The upper half of a 35 mm square quadcopter body closes on the lower half at z 18 mm (heights from the floor, x and y from the centre) and carries four folding arms about axes at x, y ±18. Each arm swings 117° anticlockwise from its diagonal and lifts 0.15 N at 17 mm; its 8.8 mm hub reaches z 20.35, with a 3.5 mm hole and two 0.5 mm leads leaving inward over its top, and inside it the lower half has a seat at z 13.4, through which a 1.4 mm screw rises 4 mm. It also holds a circuit board, top at z 20.4, by screws at (6.6, -12.7) and (-5.2, 12.6), clears an 18 x 22 mm video board up to z 23.2 and its chips within ±4 by ±8.8 mm up to z 24.1, and takes an 8 mm camera head in front at z 18 and an 18.2 mm cover plate with 1.6 mm pegs at x ±6.4; 200,000 a year. Motor plugs are pressed up into sockets under the circuit board at (12.9, ±7.2), (-12.9, 2.9) and (-12.9, -7.2). A pressure sensor on that board at (-11.1, 2.8), top at z 21.35, needs its 1.5 mm foam squeezed to 1.1 mm. A 6.5 mm bezel with a 7.4 mm rim sits over the camera's lens, and at each pivot a 2 mm wide tongue of the lower half rises to z 20.04 and clamps the leads from below.

Four pivots decide this shell. Each is a 3.4 mm post whose end stands on the lower half's seat, so the screw draws post and seat together and never squeezes the hub. A 4.4 mm shoulder at z 20.5 leaves 0.15 mm of air above the hub.

The cap over each hub is hollow up to z 22.45, where the leads cross, and a 2.2 mm gate lets them into the body under a diagonal ridge. The cap's skirt stands only on the side away from the swing.

Two 2.9 mm bosses take the board's screws. The deck has a window of about 8.6 x 18.9 mm, into which the chips rise and through which their heat leaves, in an octagonal recess 0.7 mm deep for the cover plate.

It is injection moulded in ABS, which is stiff and holds the screws' threads. Walls are 0.95 mm with 0.6° of draft, and the mould parts at z 18.

The model, in CadQuery:

```python
"""Upper shell."""

import math
import cadquery as cq

PIVOT = 18  # the fold axes stand at +-PIVOT in x and y
FOLD = 117  # swing of an arm, anticlockwise from the diagonal
PIVOT_R = PIVOT * math.sqrt(2)
WALL = 0.95
DRAFT = 0.6
SEAM = 18
HALF = 17.5
SKIRT_TOP = 19.6
LEDGE_Z, LEDGE_OUT, LEDGE_IN = 22, 15.7, 14.7
DECK_Z, DECK_HALF, DECK_CORNER = 25.3, 13, 7
RECESS_Z, RECESS_HALF, RECESS_CORNER, RECESS_TAPER = 24.6, 10.5, 6.1, 57
RIDGE_FALL, RIDGE_NARROWS, RIDGE_SPREAD = 0.61, 0.4, 0.5  # per mm
EDGE_R = 0.4
BELLY_Z = 10.8
SKIRT_PAD = (0.3, 2.4, 0.9)  # on the left skirt: proud, long, high
OUTLET_HALF = 4.3  # the deck's window under the top plate
CAP_R, CAP_FLAT_R, CAP_Z, CAP_EDGE_Z, CAP_TOP = 5.5, 4.4, 20.5, 22.3, 23.4
FLANGE_R = 6.2
FLANGE_TOP = 18.8
HUB_R = 4.4
HUB_GAP = 0.2
POST_R, POST_END, THRUST_R = 1.7, 13.4, 2.2
WIRE_GATE = 2.2
PILOT_D = 1.1
BOARD_SCREW = 4
BEAM_HALF = 2.7
PLATE_HALF = 9.1
PLATE_PEG_X = 6.4
PLATE_PEG_D = 1.6
HOOD_HALF, HOOD_Y, HOOD_TOP = 5.1, -16.4, 23.1
RING_R, RING_Y, LIP_R, LIP_Y, EYE_R = 4.8, -18.4, 4.2, -19, 3.35
HEAD_SIZE = 8
HEAD_Y = HOOD_Y + WALL + 0.1  # front of the camera head's square base
BEZEL_RIM_R, BEZEL_RIM_T = 3.7, 0.8
CELL = (20, 27, 7)  # a 702025 pouch with its protection board folded over the front end
PAD_T = 0.7
ROOF_T = 0.9
ROOF_GAP = 0.2
BOARD_T = 0.8
BOARD_EAR = (15.35, 10.3)
BOARD_HOLES = [(6.6, -12.7), (-5.2, 12.6)]
BOARD_BOSS_R = 1.45
SOCKET_X, SOCKET_Y = 12.9, {"rear left": 7.2, "rear right": 2.9, "front right": -7.2, "front left": -7.2}
SENSOR_AT, SENSOR, SENSOR_FOAM, SENSOR_GAP = (-11.1, 2.8), (2, 2.5, 0.95), (4, 4, 1.5), 1.1  # a rib squeezes the foam to the gap
SLOPE = math.tan(math.radians(DRAFT))
BEARING_R = HUB_R + HUB_GAP
CEILING = RECESS_Z - WALL
ROOF_Z = BELLY_Z + CELL[2] + PAD_T
BOARD_Z = ROOF_Z + ROOF_T + ROOF_GAP
BOARD_TOP = BOARD_Z + BOARD_T
SENSOR_RIB_Z = BOARD_TOP + SENSOR[2] + SENSOR_GAP
SOCKET_AT = {corner: (SOCKET_X if "left" in corner else -SOCKET_X, y) for corner, y in SOCKET_Y.items()}


def polar(r, angle):
    return (r * math.cos(math.radians(angle)), r * math.sin(math.radians(angle)))


def around(part, r=0, start=0):
    """Four copies about z, each moved out by r and turned."""
    moved = part.translate((r, 0, 0))
    return cq.Workplane("XY").newObject(
        [moved.rotate((0, 0, 0), (0, 0, 1), start + 90 * i).val() for i in range(4)]
    )


def at_pivots(part):
    """The part on the four fold axes, x pointing outward along the diagonal."""
    return around(part, PIVOT_R, 45)


def octagon(half, corner):
    points = [(half, -corner), (half, corner), (corner, half), (-corner, half)]
    return points + [(-x, -y) for x, y in points]


def turned(*points):
    """A solid of revolution about z through (radius, z) points."""
    return cq.Workplane("XZ").polyline(points).close().revolve(360, (0, 0, 0), (0, 1, 0))


def peg(r, z0, z1, draft=DRAFT):
    """A round boss or bore that narrows from z0 to z1."""
    return turned((0, z0), (r, z0), (r - abs(z1 - z0) * math.tan(math.radians(draft)), z1), (0, z1))


def block(x0, x1, y0, y1, z0, z1, draft=0.0):
    """A rib or pocket that narrows from z0 to z1."""
    return (
        cq.Workplane("XY", origin=((x0 + x1) / 2, (y0 + y1) / 2, z0))
        .rect(abs(x1 - x0), abs(y1 - y0))
        .extrude(z1 - z0, taper=draft)
    )


def hopper(first, second, radius):
    """The solid between two level rectangles, each (x0, x1, y0, y1, z), with round corners."""
    plans = [
        cq.Sketch().rect(x1 - x0, y1 - y0).vertices().fillet(radius)
        .moved(cq.Location(cq.Vector((x0 + x1) / 2, (y0 + y1) / 2, z)))
        for x0, x1, y0, y1, z in (first, second)
    ]
    return cq.Workplane("XY").placeSketch(*plans).loft(ruled=True)


def beam_sweep(half):
    """What a beam of this half width sweeps round its pivot, from the open stop to the folded one."""
    reach = 12
    along, across = polar(reach, FOLD), polar(half, FOLD + 90)
    shut = (along[0] + across[0], along[1] + across[1])
    return [(0, -half), (reach, -half), (reach, reach), shut, across]


def swing_room(z0, z1, draft=0.0, grow=0.0):
    """The room of an arm's beam and hub; it narrows from z0 to z1."""
    return (
        cq.Workplane("XY", origin=(0, 0, z0))
        .polyline(beam_sweep(BEAM_HALF + grow)).close()
        .extrude(z1 - z0, taper=draft)
        .union(peg(BEARING_R + grow, z0, z1, draft))
    )


def nose_ring(side):
    """Half of the stepped ring round the lens: side 1 above the seam, -1 below."""
    return (
        cq.Workplane("XY", origin=(0, 0, SEAM))
        .polyline([(0, HOOD_Y + 0.5), (RING_R, HOOD_Y + 0.5), (RING_R, RING_Y + 0.2), (RING_R - 0.2, RING_Y), (LIP_R, RING_Y),
                   (LIP_R, LIP_Y + 0.2), (LIP_R - 0.2, LIP_Y), (0, LIP_Y)])
        .close()
        .revolve(180, (0, 0, 0), (0, -side, 0))
    )


def eye():
    """The bore for the bezel and the groove for its rim."""
    back = (0, HEAD_Y + 0.5, SEAM)
    groove = cq.Workplane("XZ", origin=back).circle(BEZEL_RIM_R + 0.1).extrude(BEZEL_RIM_T + 0.55)
    return cq.Workplane("XZ", origin=back).circle(EYE_R).extrude(5).union(groove)


def scoop(inset):
    """The stepped hollow in the +x side, between the flanks of two ridges."""
    k = inset
    skirt = cq.Vector(HALF - k, SKIRT_TOP - k / 3)
    ledge_out = cq.Vector(LEDGE_OUT - k / 2, LEDGE_Z - k)
    ledge_in = cq.Vector(LEDGE_IN - 0.6 * k, LEDGE_Z - k)
    deck = cq.Vector(DECK_HALF - 0.6 * k, DECK_Z - k)
    below, above = skirt + (skirt - ledge_out) * 0.5, deck + (deck - ledge_in) * 0.5
    hollow = (
        cq.Workplane("XZ")
        .polyline([(p.x, p.y) for p in (below, ledge_out, ledge_in, above)] + [(HALF + 2, above.y)])
        .close()
        .extrude(HALF, both=True)
        .edges("|Y")
        .edges(cq.selectors.NearestToPointSelector((ledge_out.x, 0, ledge_out.y)))
        .fillet(EDGE_R)
    )
    flank_x, flank_y = (RIDGE_NARROWS + 1) / math.sqrt(2), (RIDGE_NARROWS - 1) / math.sqrt(2)
    for s in (1, -1):
        flank = cq.Plane(origin=(DECK_HALF, s * DECK_CORNER, DECK_Z), normal=(flank_x, s * flank_y, RIDGE_SPREAD))
        hollow = hollow.intersect(cq.Workplane(flank).workplane(offset=-k).rect(120, 120).extrude(100))
    if not inset:
        middle = (ledge_in.y + above.y) / 2
        hollow = (
            hollow.edges()
            .filter(lambda e: abs(e.Center().z - middle) < 0.01 and e.Center().x < LEDGE_IN)
            .fillet(1.5)
        )
    return hollow


def dome(inset):
    """The deck, its four ridges and the hollows between them; inset by the wall, the room under it."""
    top, start = DECK_Z - inset, (DECK_HALF + DECK_CORNER) / math.sqrt(2) - 0.28 * inset
    fall = (
        cq.Workplane("XZ")
        .polyline([(start, top), (start + 15, top - 15 * RIDGE_FALL), (start + 15, top)])
        .close()
        .extrude(12, both=True)
    )
    body = (
        block(inset - HALF, HALF - inset, inset - HALF, HALF - inset, SEAM - inset, top, DRAFT)
        .cut(around(fall, start=45))
        .edges(">Z")
        .filter(lambda e: abs(e.Center().x * e.Center().y) > 1)
        .fillet(2 - inset)
        .cut(around(scoop(inset)))
    )
    if not inset:
        crown = [e for f in body.faces().vals() if f.normalAt().z > 0.8 and f.BoundingBox().zmax > LEDGE_Z + 1 for e in f.Edges()]
        rim = [e for e in crown if sum(e.isSame(other) for other in crown) == 1 and e.BoundingBox().zmax > LEDGE_Z]
        body = body.newObject(rim).fillet(EDGE_R)
    return body


def recess(grow):
    """The octagonal dish in the deck."""
    half, corner, fall = RECESS_HALF + 0.3 * grow, RECESS_CORNER + 0.12 * grow, (DECK_Z - RECESS_Z) * math.tan(math.radians(RECESS_TAPER))
    return (
        cq.Workplane("XY", origin=(0, 0, DECK_Z - grow))
        .polyline(octagon(half, corner)).close()
        .workplane(offset=RECESS_Z - DECK_Z, origin=(0, 0, DECK_Z - grow))
        .polyline(octagon(half - fall, corner - fall * math.tan(math.radians(22.5)))).close()
        .loft(ruled=True)
    )


def cap():
    return (
        turned((0, SEAM), (CAP_R + 0.04, SEAM), (CAP_R - 0.02, CAP_EDGE_Z), (CAP_FLAT_R, CAP_TOP), (0, CAP_TOP))
        .edges("%CIRCLE")
        .filter(lambda e: e.Center().z > CAP_Z)
        .fillet(EDGE_R)
    )


def upper_lobe():
    """Cap, half shroud and flange round one pivot."""
    start, end = 195, 360
    flange = (
        cq.Workplane("XY", origin=(0, 0, SEAM))
        .moveTo(0, 0)
        .lineTo(*polar(FLANGE_R, start))
        .threePointArc(polar(FLANGE_R, (start + end) / 2), polar(FLANGE_R, end))
        .close()
        .extrude(FLANGE_TOP - SEAM)
    )
    return cap().union(flange).cut(swing_room(SEAM, CAP_Z, DRAFT))


def upper_skin():
    hood = (
        block(-HOOD_HALF, HOOD_HALF, HOOD_Y, -DECK_HALF + 1, SEAM + 1, HOOD_TOP, DRAFT)
        .edges()
        .filter(lambda e: e.Center().z > SEAM + 2)
        .fillet(0.25)
    )
    return (
        dome(0)
        .cut(recess(0))
        .edges(">Z")
        .filter(lambda e: math.hypot(e.Center().x, e.Center().y) < DECK_HALF - 1)
        .fillet(2 * EDGE_R)
        .cut(at_pivots(swing_room(SEAM - 1, DECK_Z)))
        .union(at_pivots(upper_lobe()))
        .union(hood)
        .union(nose_ring(1))
        .union(block(HALF - 0.5, HALF + SKIRT_PAD[0], -SKIRT_PAD[1] / 2, SKIRT_PAD[1] / 2, SEAM, SEAM + SKIRT_PAD[2], 10))
    )


def upper_room():
    """The main hollow of the upper shell, with the camera's room, the caps' hollows and the leads' gates."""
    cap_hollow = turned((0, CAP_Z - 1), (BEARING_R - 0.08, CAP_Z - 1), (BEARING_R - 0.12, CAP_EDGE_Z - 0.4),
                        (CAP_FLAT_R - 0.4, CAP_TOP - WALL), (0, CAP_TOP - WALL))
    gate = block(-CAP_R - 1, -HUB_R + 0.5, -WIRE_GATE / 2, WIRE_GATE / 2, SEAM - WALL, CAP_Z, DRAFT)
    return (
        dome(WALL)
        .cut(recess(WALL))
        .cut(at_pivots(swing_room(DECK_Z, SEAM - 2, DRAFT, WALL + 0.05)))
        .union(block(-HEAD_SIZE / 2 - 0.15, HEAD_SIZE / 2 + 0.15, HEAD_Y - 0.1, -DECK_HALF + 1, SEAM - WALL, HOOD_TOP - WALL, DRAFT))
        .union(eye())
        .union(at_pivots(cap_hollow))
        .union(at_pivots(gate))
    )


def pivot_post():
    """The post that an arm turns on: thrust shoulder, journal, lead-in and the screw's pilot hole."""
    end_r, pilot = POST_R - (CAP_Z - POST_END) * SLOPE, PILOT_D / 2
    return turned((0, CAP_TOP - 0.5), (THRUST_R, CAP_TOP - 0.5), (THRUST_R, CAP_Z), (POST_R, CAP_Z), (end_r, POST_END + 0.3), (end_r - 0.3, POST_END),
                  (pilot + 0.15, POST_END), (pilot + 0.02, POST_END + 0.15), (pilot - 0.065, CAP_TOP - WALL - 0.1), (0, CAP_TOP - WALL - 0.1))


def make_upper_shell():
    shell = upper_skin().cut(upper_room()).union(at_pivots(pivot_post()))

    # bosses for the board, and ribs that guide its edges and back it over each motor socket
    bosses = cq.Workplane("XY")
    for x, y in BOARD_HOLES:
        bosses = bosses.union(peg(BOARD_BOSS_R, DECK_Z - WALL + 0.2, BOARD_TOP).translate((x, y, 0)))
    rib = block(SOCKET_X + 0.7, HALF, -WALL / 2, WALL / 2, DECK_Z, BOARD_TOP, DRAFT)
    guide = hopper((BOARD_EAR[0] + 0.1, HALF, -0.42, 0.42, BOARD_TOP), (BOARD_EAR[0] + 0.4, HALF, -0.4, 0.4, BOARD_Z), 0.1)
    for x, y in SOCKET_AT.values():
        for part in (rib, guide):
            bosses = bosses.union(part.rotate((0, 0, 0), (0, 0, 1), 0 if x > 0 else 180).translate((0, y, 0)))
    shell = shell.union(bosses.intersect(dome(WALL / 2)))

    tip, pilot = BOARD_Z + BOARD_SCREW, PILOT_D / 2
    screw = turned((0, BOARD_TOP), (pilot, BOARD_TOP), (pilot - 0.025, tip - 0.4), (0.15, tip + 0.55), (0, tip + 0.55))
    for x, y in BOARD_HOLES:
        shell = shell.cut(screw.translate((x, y, 0)))

    sensor_rib = block(-WALL / 2, WALL / 2, -SENSOR_FOAM[1] / 2, SENSOR_FOAM[1] / 2, DECK_Z - WALL + 0.1, SENSOR_RIB_Z, DRAFT)
    shell = shell.union(sensor_rib.translate((*SENSOR_AT, 0)))

    # the window in which the video board's chips lie, under the top plate
    shell = shell.cut(block(-OUTLET_HALF, OUTLET_HALF, -PLATE_HALF - 0.35, PLATE_HALF + 0.35, DECK_Z, CEILING - 0.1, DRAFT))
    for x in (-PLATE_PEG_X, PLATE_PEG_X):
        shell = shell.cut(peg(PLATE_PEG_D / 2 + 0.1, CEILING - 0.1, RECESS_Z + 0.1, 0).translate((x, 0, 0)))
    return shell


result = make_upper_shell()
```
